Inside each tower of a desktop printer a lead screw lifts the gantry beside a guide rod. This part locates the foot of the rod and carries the screw's thrust into the tower's rear web.

Datum: the lead screw's axis, at the height of the web's threads; x toward the tower's outer wall, y to the rear.

- Guide rod: 8 mm h6, axis at x = −22, y = 0; it must be locked.
- Lead screw: two flanged ball bearings, 8 × 16 × 5, flange 18 × 1.1. Collars on the screw press on their inner rings from above and below, with a 4.2 mm spacer ring between them.
- Web: face at y = 22, M4 threads at x = −34 and 13, and 3 mm pins standing out 4 mm at x = −25 and 4, all at z = 0.
- Thrust up or down: 115 N at stall.
- Room in x: −44 to 22.
- 800 a year, half of them for the mirrored tower.

Rod and screw must stay parallel, so both seats belong in one piece: a block of aluminium 6061, 58 × 33 × 12 mm, milled and anodised.

The rod's seat is reamed to 8.03 mm and an M4 set screw from the front locks the rod. The bearings press into a bore of 15.99 mm from both faces until their flanges stop them. The 12 mm thickness follows from the spacer: 4.2 mm plus twice the 3.9 mm behind a flange.

Thrust acts 22 mm ahead of the web. Over half the block's height, 115 × 22 / 6 = 420 N pulls on the two M4 screws together, which is little for them. Their heads sink 7 mm into the front. Two holes of 3.1 mm, 5 mm deep, fit over the pins.

Every cross hole lies at mid-height and both seats have lead-ins at both mouths, so the same block turned over serves the other tower.

CAD program (build123d, mm):

```python
"""Z holder. Holds the foot of the guide rod and the lead screw's two bearings; turned over, it serves the left tower."""

from build123d import *

RIGHT = (1, 0, 0)
BACK = (0, 1, 0)
FRONT = (0, -1, 0)
UP = (0, 0, 1)
DOWN = (0, 0, -1)
STANDING = (Align.CENTER, Align.CENTER, Align.MIN)
CLEAR = {2.5: 2.7, 3: 3.4, 4: 4.5}
COUNTERBORE = {3: 6, 4: 7.5}
PIN_HOLE = (3.1, 5)
LEAD_IN = 0.4  # at the mouths of seats
ROD_D = 8
ROD_SEAT = ROD_D + 0.03  # reamed, to slide over h6 shafting
BUSH_W = 34
BUSH_CENTRE = 11
BEARING_D = 16
BEARING_SEAT = BEARING_D - 0.01  # N7
WEB_Y = 176
Z_ROD_U = 26
Z_Y = 154
BLOCK_U = Z_ROD_U - BUSH_W / 2
HOLDER_T = 12
Z_SCREW_U = 48
HOLDER_US = (14, 61)
HOLDER_PINS = (23, 52)


def at(point, way=UP, across=None):
    """A place whose z axis points along way, and whose x axis points across."""
    across = across or (BACK if way[0] else RIGHT)
    return Location(Plane(point, x_dir=across, z_dir=way))


def block(xs, ys, zs, mode=Mode.ADD):
    with Locations((sum(xs) / 2, sum(ys) / 2, sum(zs) / 2)):
        Box(abs(xs[1] - xs[0]), abs(ys[1] - ys[0]), abs(zs[1] - zs[0]), mode=mode)


def drill(points, way, d, depth, sink=None, counterbore=None):
    """Holes that start at the points and go in along way."""
    with Locations(*[at(p, way) for p in points]):
        Cylinder(d / 2, depth, align=STANDING, mode=Mode.SUBTRACT)
        if sink:
            Cone(sink / 2, d / 2, (sink - d) / 2, align=STANDING, mode=Mode.SUBTRACT)
        if counterbore:
            Cylinder(counterbore[0] / 2, counterbore[1], align=STANDING, mode=Mode.SUBTRACT)


def seat(points, way, d, depth):
    """Through bores with a lead-in at both mouths."""
    drill(points, way, d, depth, sink=d + 2 * LEAD_IN)
    drill([Vector(p) + Vector(way) * depth for p in points], tuple(-Vector(way)), d, depth, sink=d + 2 * LEAD_IN)


def pin_holes(points, way):
    drill(points, way, *PIN_HOLE, sink=PIN_HOLE[0] + 2 * LEAD_IN)


rod_x, top = Z_ROD_U - Z_SCREW_U, HOLDER_T / 2
with BuildPart() as holder:
    block((BLOCK_U - Z_SCREW_U, 19), (-BUSH_CENTRE, WEB_Y - Z_Y), (-top, top))
    fillet(holder.edges().filter_by(Axis.Z), 1)
    seat([(rod_x, 0, top)], DOWN, ROD_SEAT, HOLDER_T)
    seat([(0, 0, top)], DOWN, BEARING_SEAT, HOLDER_T)
    pin_holes([(u - Z_SCREW_U, WEB_Y - Z_Y, 0) for u in HOLDER_PINS], FRONT)
    drill([(rod_x, -BUSH_CENTRE, 0)], BACK, 4, BUSH_CENTRE)
    drill([(u - Z_SCREW_U, -BUSH_CENTRE, 0) for u in HOLDER_US], BACK, CLEAR[4], BUSH_CENTRE + WEB_Y - Z_Y, counterbore=(COUNTERBORE[4], 7))

result = holder.part
```
